- 1,200 a year are needed of this hand grip, one on each upright of a pipe-roll stand.
- Datum: the upright's axis, and the floor. A 6 mm steel tab, level at 355 mm, reaches out from the upright and ends in a straight edge 96 mm long, 33 mm from the axis. The grip is fixed to that edge.
- A gloved hand must fit through it.
- Two people may carry the heavier stand by two grips: 600 N up on each.
- Above it, the arms of a hand nut sweep a circle of 158 mm radius about the same axis; their underside is at 417 mm.
- Workshop use, painted, with knocks from pipes and trolleys.

A closed ring of 10 mm round bar gives a smooth grip with no free end to catch on. It is bent in one plane from S355 rod, with 18 mm centreline radii.

The centreline measures 140 x 62 mm, which leaves an opening of 130 x 52 mm for a glove. The long inner side has 104 mm of straight between its bends, so the whole 96 mm edge of the tab can be welded to it. The rod's two ends meet in the middle of that side with a 1 mm gap, and the same weld closes them.

Lifting puts 300 N on each short side. Over 62 mm that is 18.6 N m, or 190 MPa on the 10 mm bar, which S355 bears.

Lying flat at 355 mm, the bar's top is 57 mm below the sweeping arms.

CAD program (OpenSCAD, mm):

```openscad
// Loop, lying flat. Origin: middle of the inner side's centreline,
// 38 mm out from the upright's axis and 355 mm above the floor.
// +x points away from the upright, +z up.

$fn = 96;

LOOP_ROD = 10;
LOOP_L = 140;
LOOP_W = 62;
LOOP_R = 18;
LOOP_GAP = 1;
d = LOOP_ROD;
radius = LOOP_R;
eps = 0.01;

// Quarter bend about the origin, from +x to +y
module bend() {
    rotate_extrude(angle = 90)
        translate([radius, 0])
            circle(d = d);
}

// Half of the loop on the +y side, without the long closed side
module half_loop() {
    // Open side, from the gap to the bend
    translate([0, LOOP_GAP / 2, 0])
        rotate([-90, 0, 0])
            cylinder(d = d, h = LOOP_L / 2 - radius - LOOP_GAP / 2 + eps);

    translate([radius, LOOP_L / 2 - radius, 0])
        rotate([0, 0, 90])
            bend();

    // End of the loop
    translate([radius - eps, LOOP_L / 2, 0])
        rotate([0, 90, 0])
            cylinder(d = d, h = LOOP_W - 2 * radius + 2 * eps);

    translate([LOOP_W - radius, LOOP_L / 2 - radius, 0])
        bend();
}

union() {
    half_loop();
    mirror([0, 1, 0])
        half_loop();

    // Closed side
    translate([LOOP_W, 0, 0])
        rotate([-90, 0, 0])
            cylinder(d = d, h = LOOP_L - 2 * radius + 2 * eps, center = true);
}
```
